The motors and batteries of a mower lie in an open bay behind its engine. We want a lid over that bay, to keep off rain and cuttings.

Datum: the front wall of the rear control box, the machine's middle, and the plane of the four supports.

- M5 nuts in the supports: 218 mm ahead and 288 mm to each side; 42 mm ahead and 260 mm to each side.
- The front supports reach to 237 mm ahead, and the bay is 620 mm wide.
- Two posts, 25 mm square, pass upwards at 16 mm ahead and 289 mm to each side.
- The control box's top is 2 mm above the supports, and begins at the datum wall.
- A radio aerial with an M12 stud stands on the lid, on the middle line, clear of the posts.
- Leads lie up to 6 mm below the supports' plane. A guard rack is 47 mm above it.
- The motors need air. People lift the lid by its edges.
- 300 a year.

A sheet of 2 mm S235 brings the lid level with the control box's top. It runs from 1 mm ahead of the box to 240 mm, and over the full 620 mm of width.

Flanges 16 mm deep are folded down at the front and the sides. They stiffen the wide flat top and shed water outside the bay, and they leave the sides below them open for air. The front flange clears the supports by 1 mm. At the front corners the flanges stop short of each other, so no corner has to be welded.

The rear corners are cut out round the posts, with 2 mm of clearance. The cut-outs are open at the back and the side, and the side flanges start ahead of them.

Four 5.5 mm holes take the screws. The aerial's 12.3 mm hole is on the middle line, 40 mm ahead of the box. The blank is laser cut, and its edges are brushed to 0.3 mm before folding, since hands hold them.

The model, in CadQuery:

```python
"""Motor cover. Over motors and batteries, with flanges down at the front and the sides.

x points forward, y to the left and z up. The datum wall is at x = -390, the machine's middle at y = 0, and the supports' plane at z = 474.
"""

import cadquery as cq

SIDES = (-1, 1)  # right, left
THIN = 2
CLEAR = {3: 3.4, 4: 4.5, 5: 5.5, 6: 6.6, 8: 9, 10: 11}  # clearance holes
EDGE_BREAK = 0.3  # brushed onto the cut edges of the large sheet pieces that a hand meets
SIDE_Y = 310
REAR_X = -390
TUBE = (25, 25, 2, 3)
RACK_REAR = -374
REAR_POST_Y = 289
TOP_Z, COVER_FRONT, COVER_DROP = 476, -150, 16
STAY_Y = 288
BRACKET_Y = 260
COVER_SCREWS = [(x, s * y) for x, y in ((-172, STAY_Y), (-348, BRACKET_Y)) for s in SIDES]
AERIAL_X, AERIAL_D = -350, 12


def brushed(sheet, thick, edge):
    """The sheet's outline is broken on both sides."""
    across = lambda e: e.geomType() == "LINE" and abs(e.Length() - thick) < 0.01
    cuts = sheet.faces().filter(lambda f: any(map(across, f.Edges())))
    return cuts.edges().filter(lambda e: not across(e)).chamfer(edge)


rear, side_from, low, corner = REAR_X + 1, -345, TOP_Z - COVER_DROP, 2 * THIN + 1
inner, outer = THIN, 2 * THIN  # bend radii

front = (
    cq.Workplane("XZ")
    .moveTo(COVER_FRONT, low)
    .lineTo(COVER_FRONT, TOP_Z - outer)
    .tangentArcPoint((-outer, outer))
    .lineTo(rear, TOP_Z)
    .lineTo(rear, TOP_Z - THIN)
    .lineTo(COVER_FRONT - outer, TOP_Z - THIN)
    .tangentArcPoint((inner, -inner))
    .lineTo(COVER_FRONT - THIN, low)
    .close()
    .extrude(SIDE_Y - corner, both=True)
)
sides = (
    cq.Workplane("YZ")
    .workplane(offset=side_from)
    .moveTo(SIDE_Y, low)
    .lineTo(SIDE_Y, TOP_Z - outer)
    .tangentArcPoint((-outer, outer))
    .lineTo(-SIDE_Y + outer, TOP_Z)
    .tangentArcPoint((-outer, -outer))
    .lineTo(-SIDE_Y, low)
    .lineTo(-SIDE_Y + THIN, low)
    .lineTo(-SIDE_Y + THIN, TOP_Z - outer)
    .tangentArcPoint((inner, inner))
    .lineTo(SIDE_Y - outer, TOP_Z - THIN)
    .tangentArcPoint((inner, -inner))
    .lineTo(SIDE_Y - THIN, low)
    .close()
    .extrude(COVER_FRONT - corner - side_from)
)

top = cq.Workplane("XY", origin=(0, 0, TOP_Z))
posts = (
    top.pushPoints([(RACK_REAR - 10, s * (REAR_POST_Y + 10)) for s in SIDES])
    .rect(TUBE[0] + 24, TUBE[0] + 24)
    .extrude(-THIN)
    .edges("|Z")
    .fillet(3)
)  # round the rear posts
cover = brushed(front.union(sides).cut(posts), THIN, EDGE_BREAK)

# round holes stay square for their nuts and screws
screws = (
    cq.Workplane("XY", origin=(0, 0, TOP_Z))
    .pushPoints(COVER_SCREWS)
    .circle(CLEAR[5] / 2)
    .extrude(-THIN)
)
aerial = (
    cq.Workplane("XY", origin=(AERIAL_X, 0, TOP_Z))
    .circle(AERIAL_D / 2 + 0.15)
    .extrude(-THIN)
)

result = cover.cut(screws).cut(aerial)
```
